- Two ornamental posts stand on the front step of a vending cabinet. This part backs up the 2 mm step floor under each.
- Post: 55 mm across, 308 mm high, held from below by one M8 screw on its axis, which is the datum.
- Welded frame members surround the place under the floor. Their faces lie 20 mm in front of the axis, 80 mm behind it and 20 mm to the outer side. The inner side is open.
- At the other post the outer side is on the opposite hand.
- Load: a child hangs on the top of the post with 100 N, in any direction.
- Quantity: 400 a year.

A pull of 100 N at 308 mm tips the post about its 27.5 mm radius, and the screw sees 100 × 308 / 27.5 = 1,120 N. Over the 100 mm between front and rear members, with the screw 20 mm from one end, that bends the support with about 18 N m. The 2 mm floor alone, as a 60 mm strip, would reach over 500 MPa. A 6 mm plate stays near 60 MPa.

So I laser-cut a 60 × 100 mm plate from 6 mm S235. It fills the space from front to rear and touches the outer member, which gives three edges to weld. The 9 mm hole clears the M8 screw.

The plate is flat and has no threads or countersinks, so it can be turned over for the other post. One drawing serves both hands.

CAD program (OpenSCAD, mm):

```openscad
// Post plate.

$fn = 96;

clear_m8 = 9;  // ISO 273 clearance hole
// under the step, about the post
left = -20;
right = 40;
low = -20;
high = 80;
post_plate_t = 6;
radius = 4;
eps = 0.01;

module rect(left, right, low, high, radius) {
    translate([left + radius, low + radius])
        offset(r = radius)
            square([right - left - 2 * radius, high - low - 2 * radius]);
}

difference() {
    translate([0, 0, -post_plate_t / 2])
        linear_extrude(post_plate_t)
            rect(left, right, low, high, radius);

    cylinder(d = clear_m8, h = post_plate_t + 2 * eps, center = true);
}
```
